A spline nut hangs below a robot's outer arm, with screw heads that catch dirt and fingers. Cover it.
- Datum: elbow axis; the arm's flat underside is z = 1. The nut's axis is at x = −175.
- Nut: in a cast boss of 66 mm down to z = −8; flange 64 mm down to z = −14, screw heads on a 56 mm circle to −18, body 36 to −21, then 31 to −35.
- A 16 mm shaft slides through. Its collar, 30 mm across, rises until it meets the nut's end.
- M3 threads in the underside at (−171, ±41) and (−100.5, 0).
- The inner arm passes below z = −14. At full fold its centre line runs 39° off this arm's, and it is 54 mm wide to each side.
- Removable from below; seen by the user. No load but a knock.
- 600 a year.

I follow the nut's own steps: wide round the flange, narrowing past the screw heads, then a snout of 43 mm round the nut's end. The snout stops at z = −36, and its 34 mm hole lets the collar through with 2 mm to spare all round.

In plan it is a nose of 42.5 mm radius with a tail back to the third screw. The tail shortens quickly with depth, so little of it lies at the inner arm's level. At full fold the nose stays 175 × sin 39° − 41 = 69 mm from that arm's centre line, against 54.

ABS, injection moulded, gives a shell of 2.2 mm nominal wall with a good outside face straight from the tool. As drawn the wall is uneven, though: 1.8 mm at the tail's step at z = −13, and up to 3.3 mm low on the nose's slope, where the face can sink. The core must be evened out to leave 2.2 mm there before the tool is cut. Every section shrinks downward and the snout has 1.5° of draft, so the mould opens along z without slides. The two screws beside the nose stand in notches cut into the flank, the third on a tab behind the tail. All have 2.5 mm thick seats, and a straight key reaches them from below.

That tab is 11 mm across. Alone it would join the tail by a neck only 5.5 mm wide at the top and 2.9 mm at its underside, with a sharp corner on each side, and a knock could crack it. So a web 2.5 mm thick runs from the screw into the tail's wall, 11 mm wide at the screw and 17 mm at the tail. In plan its flare leaves only blunt corners, of 146° or more. Underneath, the web still meets the tail's wall in an unrounded corner of 104°, which needs a radius of 1 mm before the tool is cut.

CAD program (FreeCAD, mm):

```python
"""Nut cover."""

import math
import FreeCAD as App
import Part
from FreeCAD import Vector

ARM_2 = 175
CLEAR = {3: 3.4, 4: 4.5, 5: 5.5, 8: 9}
DRAFT = math.tan(math.radians(1.5))
SKIN = 2.5  # thickness of the screws' seats


def toward(at, length, angle):
    return at[0] + length * math.cos(math.radians(angle)), at[1] + length * math.sin(math.radians(angle))


NOTCH = 7.4
QUILL = (-ARM_2, 0)
TRAY_UNDER = 1
NUT_COVER_ROWS = [(TRAY_UNDER, 42.5, -120, 15), (-7, 42, -121, 14), (-13, 41.3, -139, 13), (-21.5, 34.5, -151, 12)]  # z, nose radius, tail's x, tail radius
NUT_COVER_FACET, NUT_COVER_WALL, SNOUT_D, SNOUT_LOW, SNOUT_HOLE = (86, 138), 2.2, 43, -36, 34
NUT_COVER_SCREWS, NUT_COVER_TAB = [(-171, 41), (-171, -41), (-100.5, 0)], 11
NUT_COVER_WEB = [(-99, 5), (-109, 9)]  # one side of the web from the third screw's tab into the tail's wall


def boss(d, z0, z1, at=((0, 0),)):
    return [Part.makeCylinder(d / 2, z1 - z0, Vector(x, y, z0)) for x, y in at]


def screw_cone(at, low_r, high_r, z0, z1, seam):
    """A cone on a screw's axis, its seam turned by an angle from +x."""
    base = Vector(*at, z0)
    return Part.makeCone(low_r, high_r, z1 - z0, base).rotated(base, Vector(0, 0, 1), seam)


def mirrored(point):
    return point[0], -point[1]


def nut_cover_section(z, nose_r, tail_x, tail_r, wall):
    r = nose_r - wall * 1.1
    side, cheek = (toward(QUILL, r, angle) for angle in NUT_COVER_FACET)
    shoulder = toward(QUILL, r, (NUT_COVER_FACET[0] + 50) / 2)
    rear = toward(QUILL, r, 50)
    tail = toward((tail_x, 0), tail_r - wall, 55)

    def line(*points):
        return Part.LineSegment(*[Vector(*p, z) for p in points]).toShape()

    def arc(*points):
        return Part.Arc(*[Vector(*p, z) for p in points]).toShape()

    return Part.Wire([
        arc(mirrored(cheek), (QUILL[0] - r, 0), cheek),
        line(cheek, side),
        arc(side, shoulder, rear),
        line(rear, tail),
        arc(tail, (tail_x + tail_r - wall, 0), mirrored(tail)),
        line(mirrored(tail), mirrored(rear)),
        arc(mirrored(rear), mirrored(shoulder), mirrored(side)),
        line(mirrored(side), mirrored(cheek)),
    ])


def nut_cover_body(wall=0):
    lifts = (0, 0.9 * wall, 0.5 * wall, wall)
    sections = [nut_cover_section(z + lift, *row, wall) for (z, *row), lift in zip(NUT_COVER_ROWS, lifts)]
    body = Part.makeLoft(sections, True, True)
    snout = Part.makeCone(SNOUT_D / 2 - wall - 20 * DRAFT, SNOUT_D / 2 - wall, 20, Vector(*QUILL, SNOUT_LOW + wall))
    body = body.fuse(snout).removeSplitter()
    # each screw's direction from the quill: seams stay out of the visible faces
    outward = [math.degrees(math.atan2(y - QUILL[1], x - QUILL[0])) for x, y in NUT_COVER_SCREWS]
    if not wall:
        tabs = [
            screw_cone(at, NUT_COVER_TAB / 2 - 0.1, NUT_COVER_TAB / 2, TRAY_UNDER - SKIN, TRAY_UNDER, angle + 180)
            for at, angle in zip(NUT_COVER_SCREWS, outward)
        ]
        web = []
        for z, less in ((TRAY_UNDER - SKIN, 0.1), (TRAY_UNDER, 0)):  # the web, with the tabs' draft
            half = [(x, y - less) for x, y in NUT_COVER_WEB]
            points = [Vector(*p, z) for p in [*half, *map(mirrored, half[::-1])]]
            web.append(Part.makePolygon(points + points[:1]))
        body = body.fuse(tabs + [Part.makeLoft(web, True, True)]).removeSplitter()
    z = TRAY_UNDER + (1 if wall else -SKIN)
    notches = [
        screw_cone(at, NOTCH / 2 + wall + 30 * DRAFT, NOTCH / 2 + wall, z - 30, z, angle)
        for at, angle in zip(NUT_COVER_SCREWS, outward)
    ]
    return body.cut(notches).removeSplitter()


def nut_cover_openings():
    return [
        *boss(SNOUT_HOLE, SNOUT_LOW - 1, SNOUT_LOW + NUT_COVER_WALL + 1, [QUILL]),
        *boss(CLEAR[3], TRAY_UNDER - SKIN - 1, TRAY_UNDER, NUT_COVER_SCREWS),
    ]


shell = nut_cover_body()
shell = shell.cut(nut_cover_body(NUT_COVER_WALL))
shell = shell.cut(nut_cover_openings())

result = shell.removeSplitter()
Part.show(result)
```
